- Forms one end of a coil's bobbin on a motor tooth: it turns the wire round the tooth and keeps the turns from slipping off.
- Datum: z = 0 on the inner end face, 0.4 mm off the iron; x is the distance from the motor's axis, y runs across the tooth.
- Tooth: 3.2 mm wide.
- Two insulating films, each 0.125 thick, lie on the flanks from z = 0 to 1.5.
- Coil: 0.3 mm wire under tension, between x = 11.5 and 16.1, built up 2 mm high. It is wound on a spindle, between the spindle's flanges, and a bead of adhesive then fixes the turns' heads.
- A yoke ring of 33.4 mm bore slides past along z, at 160 °C. Its notches are 3.24 wide and reach x = 17.07.
- The rotor's space begins at x = 10.6. Neighbouring insulators stand at 30°.
- 1.2 million a year; about 105 °C in use.

The part is small, thin and hot, and it must hold wire under tension. PPS-GF40 fills thin sections, stays stiff at 105 °C and stands the short pass of the 160 °C yoke.

A saddle bridges the tooth's end. It is 3.25 wide where the films lie on it and 3.5 wide above them, so film and plastic come flush and the ledge at 1.5 mm stops the films. Its top is at 2.2 mm, with 0.6 mm radii so that the wire isn't bent sharply.

Two cheeks, 0.9 thick, stand 4.3 mm high, 0.1 above the finished coil. The inner one is 5.5 wide, just under the 5.7 mm that its neighbours leave at x = 10.6. The outer one is only 3 wide and ends at x = 17.0, so the yoke's notch passes it. That leaves the coil's corners free: there the spindle's flange holds the turns during winding, and the adhesive afterwards. The cheeks taper 0.6° both ways from the ledge, where the mould parts.

CAD program (CadQuery, mm):

```python
"""Front insulator."""

import cadquery as cq

MOULD_DRAFT = 0.6
TOOTH_W = 3.2
SHOE_R = 11.5
BOBBIN_PLAY = (0.05, 0.4)  # across the tooth, and along the motor's axis
BOBBIN_W = TOOTH_W + BOBBIN_PLAY[0]
WINDOW_R = 16.1  # the winding lies between the shoe and this radius
LINER_T = 0.125
LINER_LAP = 1.5  # on each saddle, up to a ledge
SADDLE_H = 2.2
SADDLE_R = 0.6
CHEEK_H = 4.3
CHEEK_T = 0.9
INNER_CHEEK_W = 5.5
OUTER_CHEEK_W = 3  # passes the seats in the yoke, which goes on from the front
RESIN_GAP = 0.05


def insulator(outer_t, outer_w):
    """A saddle on a tooth's end between two cheeks, with x along the tooth. The liners lie on its flanks."""
    start = SHOE_R - RESIN_GAP
    length = WINDOW_R - SHOE_R + 2 * RESIN_GAP
    part = (
        cq.Workplane("XY", origin=(start, 0, LINER_LAP))
        .box(length, BOBBIN_W + 2 * LINER_T, SADDLE_H - LINER_LAP, centered=(False, True, False))
        .edges("|X and >Z")
        .fillet(SADDLE_R)
    )
    part = part.union(
        cq.Workplane("XY", origin=(start, 0, 0))
        .box(length, BOBBIN_W, LINER_LAP, centered=(False, True, False))
    )
    for height in (CHEEK_H - LINER_LAP, -LINER_LAP):
        cheeks = (
            cq.Workplane("XY", origin=(0, 0, LINER_LAP))
            .moveTo(SHOE_R - CHEEK_T / 2, 0)
            .rect(CHEEK_T, INNER_CHEEK_W)
            .moveTo(WINDOW_R + outer_t / 2, 0)
            .rect(outer_t, outer_w)
            .extrude(height, taper=MOULD_DRAFT)
        )
        part = part.union(cheeks)
    return part


def make_front_insulator():
    return insulator(CHEEK_T, OUTER_CHEEK_W)


result = make_front_insulator()
```
